A servo motor has to be joined to a robot's joint, and a long tubular nose has to stand square between them. This plate does both. Heights are from the motor's flange face, plus toward the robot.

- Motor: 120 mm flange, pilot of 110 h7 standing 3 mm proud. Four M4 screws come through the flange 60.5 mm from the axis, on the diagonals.
- Robot: flat face at +13; four M8 bolts on a 145 mm circle, on the diagonals, pass through flange and plate into its threads. Two of these places must also let a fitter force a stuck unit off with M10 screws: the flange's holes are 11 mm at 135° and 315°, and 9 mm at 45° and 225°.
- Nose: spigot of 67.98 mm from +8, shoulder of 86 mm seated at +11.5, six M4 threads 39 mm from the axis, the first at 0°. It is screwed on from the motor's side.
- The nose brings up to 110 N·m of tilting moment; the motor 28.6 N·m of torque.
- Room 150 mm square. 3,000 a year.

Stiffness and true seats matter here, and the outline doesn't. So the plate is sand-cast iron, 134 mm square with its corners cut by 16, and the rim stays as cast apart from a 0.5 mm chamfer. Both faces are turned.

The 110 mm register for the motor and the 68 mm bore for the nose are cut in one chucking, since together they centre the nose on the motor. How square it stands is up to its seat at +11.5, which is cut from the other side. So for that cut the plate lies on its turned motor face, and the seat is held parallel to it within 0.02 mm; that much over 86 mm leans the nose by 0.023 mm in 100. The register is 3.5 mm deep against a 3 mm pilot, so the plate lies on the flange alone.

The nose's screws sit in sinks down to +7.7, which puts their 4 mm heads just below the recess floor, clear of the motor, with 3.8 mm of iron under them. The tilting moment pulls the most loaded one with about 4·110,000/(6·78) = 940 N.

Two corner holes are plain 9 mm. The other two are tapped M10 for jacking, and the M8 bolts pass through the thread's core. The flange's holes put these threads in line with the robot's, so a jacking screw alone would land on the mouth of an M8 thread and crush it. So once the bolts are out, an M8 set screw goes in first at both places, through the M10 thread, long enough to bottom in the robot's hole and stand 1 to 2 mm proud. It takes the thrust, and the jacking screw still has about 10 mm of thread in the plate. The fitter's instructions have to say so. The M4 threads are blind.

CAD program (CadQuery, mm):

```python
"""Adapter plate."""

import math
import cadquery as cq

PITCH = {3: 0.5, 4: 0.7, 5: 0.8, 6: 1.0, 10: 1.5}  # ISO metric coarse
CLEARANCE = {3: 3.4, 4: 4.5, 5: 5.5, 6: 6.6, 8: 9.0, 10: 11.0}  # ISO 273 medium
CORE_DRAFT = 3
SAND_STOCK = 2.5  # on machined faces of sand castings
LEAD_IN = 0.5  # chamfer on seats and spigots
BOLT_CIRCLE, PLAIN_CORNERS, JACK_CORNERS = 145, (45, 225), (135, 315)
ADAPTER_SCREW_R = 60.5
ADAPTER_THREAD = 9.2
M4_SINK_D = 7.5
PILOT_D, PILOT_L = 110, 3
PLATE, PLATE_T, PLATE_CORNER, PLATE_CORNER_R, PLATE_DRAFT = 134, 13, 16, 5, 1
PLATE_EDGE = 0.5  # chamfer where the turned faces meet the cast rim
PLATE_BORE = 68  # the nose is a piece of its own, so that the groove round its root can be turned
PILOT_RELIEF = 0.5  # room in front of the motor's pilot, so that the plate lies on the flange alone
ROOT_GROOVE_D, ROOT_GROOVE_DEPTH = 92.5, 1.5
PLAIN_SINK, JACK_SINK = 10.4, 11.5  # M8 bolts pass the core of the M10 jacking threads; so do the M8 set screws that keep jacking screws off the robot's threads
NOSE_SCREW_R = 39
NOSE_SCREW_COUNT = 6
NOSE_SCREW_Z = 7.7


def polar(radius, angle):
    return radius * math.cos(math.radians(angle)), radius * math.sin(math.radians(angle))


def ring_of(radius, angles):
    return [polar(radius, angle) for angle in angles]


def slope(length, angle):
    """What a diameter gains over that length of draft."""
    return 2 * length * math.tan(math.radians(angle))


def rearward(z):
    """A workplane that looks toward the motor; its y runs toward -y."""
    return cq.Workplane(cq.Plane(origin=(0, 0, z), xDir=(1, 0, 0), normal=(0, 0, -1)))


def turned(corners):
    """A turned shape, from corners (diameter, z) of its half section."""
    return (
        cq.Workplane("XZ")
        .polyline([(d / 2, z) for d, z in corners])
        .close()
        .revolve(360, (0, 0, 0), (0, 1, 0))
    )


def drill_depth(m, thread):
    return thread + 2 * PITCH[m]


def tapped(m, thread):
    """A blind tapped hole, from z = 0 down, with its tap drill's point."""
    core, depth = m - PITCH[m], drill_depth(m, thread)
    return turned([(0, 0), (m, 0), (m, -thread), (core, -thread), (core, -depth), (0, -depth - core / 2 * math.tan(math.radians(20)))])


ADAPTER_SCREWS = ring_of(ADAPTER_SCREW_R, PLAIN_CORNERS + JACK_CORNERS)
RECESS_Z, NOSE_SEAT_Z = PILOT_L + PILOT_RELIEF, PLATE_T - ROOT_GROOVE_DEPTH
PLATE_BACK = [
    (PLATE * 1.3, 0),
    (PILOT_D + 2 * LEAD_IN, 0),
    (PILOT_D, LEAD_IN),
    (PILOT_D, RECESS_Z),
    (PLATE_BORE + 2 * 0.3, RECESS_Z),
    (PLATE_BORE, RECESS_Z + 0.3),
    (PLATE_BORE, NOSE_SEAT_Z),
]
PLATE_FRONT = [
    (PLATE * 1.3, PLATE_T),
    (ROOT_GROOVE_D, PLATE_T),
    (ROOT_GROOVE_D, NOSE_SEAT_Z),
    (PLATE_BORE + 2 * LEAD_IN, NOSE_SEAT_Z),
    (PLATE_BORE, NOSE_SEAT_Z - LEAD_IN),
    (PLATE_BORE, NOSE_SEAT_Z - 1),
]
NOSE_SCREWS = ring_of(NOSE_SCREW_R, range(0, 360, 360 // NOSE_SCREW_COUNT))


def adapter_plate_casting():
    height = PLATE_T + 2 * SAND_STOCK
    side = PLATE + slope(SAND_STOCK, PLATE_DRAFT)
    outline = (
        cq.Sketch()
        .rect(side, side)
        .vertices()
        .chamfer(PLATE_CORNER)
        .reset()
        .vertices()
        .fillet(PLATE_CORNER_R)
        .reset()
    )
    casting = (
        cq.Workplane("XY", origin=(0, 0, -SAND_STOCK))
        .placeSketch(outline)
        .extrude(height, taper=PLATE_DRAFT)
    )
    core = (
        rearward(PLATE_T + SAND_STOCK)
        .circle(PLATE_BORE / 2 - SAND_STOCK)
        .extrude(height, taper=CORE_DRAFT)
    )
    return casting.cut(core)


def turned_adapter_plate():
    back = turned([*PLATE_BACK, (0, NOSE_SEAT_Z), (0, -PLATE_T), (PLATE_BACK[0][0], -PLATE_T)])
    front = turned([*PLATE_FRONT, (0, NOSE_SEAT_Z - 1), (0, 2 * PLATE_T), (PLATE_FRONT[0][0], 2 * PLATE_T)])
    return adapter_plate_casting().cut(back).cut(front)


plate = turned_adapter_plate()
for face in ("<Z", ">Z"):
    rim = plate.faces(face).val().outerWire()
    plate = plate.newObject(rim.Edges()).chamfer(PLATE_EDGE)

front_face = cq.Workplane("XY", origin=(0, 0, PLATE_T))
plate = (
    plate.copyWorkplane(front_face)
    .pushPoints(ring_of(BOLT_CIRCLE / 2, PLAIN_CORNERS))
    .cskHole(CLEARANCE[8], PLAIN_SINK, 90)
)
plate = (
    plate.copyWorkplane(front_face)
    .pushPoints(ring_of(BOLT_CIRCLE / 2, JACK_CORNERS))
    .cskHole(10, JACK_SINK, 90)
)
plate = (
    plate.copyWorkplane(rearward(RECESS_Z))
    .pushPoints(NOSE_SCREWS)
    .cboreHole(CLEARANCE[4], M4_SINK_D, NOSE_SCREW_Z - RECESS_Z, PLATE_T)
)

adapter_hole = tapped(4, ADAPTER_THREAD).val()
plate = plate.cut(
    rearward(0)
    .pushPoints(ADAPTER_SCREWS)
    .eachpoint(lambda loc: adapter_hole.moved(loc), useLocalCoordinates=True)
)

result = plate
```
